- This panel closes the back of a measuring machine between cabinet and table, and comes off for service.
- Datum: x = 0 at the machine's middle, y = 0 at the panel's outer plane, positive inward, z = 0 at the cabinet's top flange.
- Cabinet flange: M4 threads at x = -228, -48 and 132, y = 24.
- Side panels: inner faces at x = ±410.5. Their top rims reach in to ±395.5 and their bottom flanges to ±378.
- Top edge: level with the table, at z = 192.
- Two pleated covers end on the panel's inside, from z = 172 to 190, on hook-and-loop tape.
- The stone base begins at y = 38 and the table's rear cover at y = 21. Both float on rubber and must not be touched.
- Environment: workshop, hands and cleaning cloths.
- Quantity: 150 a year.

A flat sheet 820 mm wide would drum and show a raw edge, so the panel gets a flange along top and bottom. It is 1.5 mm steel, laser-cut, bent twice and powder-coated.

The top flange reaches in 16.5 mm and stops 4.5 mm short of the floating rear cover. The bottom one is 33 mm deep, enough for the screws at y = 24, and stays 5 mm off the stone. So the panel passes no vibration from the cabinet to either of them.

The ends have no flanges. The face fits between the side panels with 0.5 mm each side, and both flanges are shorter than the face, to clear the side panels' rims. The table's rear cover lies over the three M4 screws and comes off first. With the tape peeled and the screws out, the panel pulls straight out to the rear.

The inside is left plain near the top, where the tape of the pleated covers sticks.

The screws give the panel no sure earth, for powder coat lies under their heads and between the flanges. The chain with the servo motors' 220 V cables comes within 12 mm of its inside, and a chafed cable could make the panel live. So an M4 x 12 weld stud stands on the inside, at x = 0 and z = 100, far to the side of the chain. It ends at y = 13.5, which is 24.5 mm short of the stone. It is welded on before coating and masked, so that the earth lead's lug meets bare metal.

The lead is asked of the wiring's designer: 2.5 mm², from the stud through the Y motor's cable hole in the stone to the free earth terminal in the cabinet. It needs 250 mm to spare, so that it can stay on until the panel is out, and be put back before the panel goes in.

The model, in OpenSCAD:

```openscad
// Rear band. Here the panel's outer plane lies at y = 580, with y growing outward, and the cabinet's top flange at z = 578; x is as in the brief.

$fn = 96;
eps = 0.1;

AXIS_X = -48;
SHEET = 1.5;
CLEARANCE = 4.5;  // M4
CABINET_X = 402;
CABINET_REAR = 570;
BAND_X = 412;
BAND_Y = 580;
BAND_BOTTOM = 578;
DECK = 770;
RIM = 16.5;
BASE_Y = 542;
STUD = [4, 12];  // M4 weld stud, ISO 13918 PT: diameter, length
STUD_FLANGE = [5.5, 1];
EARTH_STUD = [0, BAND_Y - SHEET, BAND_BOTTOM + 100];

half = BAND_X - SHEET - 0.5;
bend = 2 * SHEET + 1;

module block(x0, x1, y0, y1, z0, z1) {
    translate([x0, y0, z0]) cube([x1 - x0, y1 - y0, z1 - z0]);
}

// A rectangle from the origin, with that corner rounded.
module rounded(wide, tall, r) {
    hull() {
        translate([r, r]) circle(r);
        translate([r, 0]) square([wide - r, tall]);
        translate([0, r]) square([wide, tall - r]);
    }
}

// The section of a sheet with its outer corner at the origin, bent to an inside radius of one thickness.
module folded(wide, tall, t = SHEET) {
    difference() {
        rounded(wide, tall, 2 * t);
        translate([t, t]) rounded(wide, tall, t);
    }
}

// Extrudes a section in y and z along x, to both sides of the middle.
module along_x(length) {
    rotate([90, 0, 90]) linear_extrude(length, center = true) children();
}

module rear_band_screws() {
    for (k = [-1, 0, 1])
        translate([AXIS_X + k * 180, CABINET_REAR - 14, BAND_BOTTOM - eps])
            cylinder(d = CLEARANCE, h = SHEET + 2 * eps);
}

difference() {
    union() {
        block(-half, half, BAND_Y - SHEET, BAND_Y, BAND_BOTTOM + bend, DECK - bend);
        along_x(2 * (BAND_X - RIM - 0.5))
            translate([BAND_Y, DECK]) rotate(180) folded(RIM, 10);
        along_x(2 * (CABINET_X - 26))
            translate([BAND_Y, BAND_BOTTOM]) mirror([1, 0]) folded(BAND_Y - BASE_Y - 5, 10);
        for (size = [STUD_FLANGE, STUD])  // masked in coating
            translate(EARTH_STUD) rotate([90, 0, 0])
                translate([0, 0, -eps]) cylinder(d = size[0], h = size[1] + eps);
    }
    rear_band_screws();
}
```
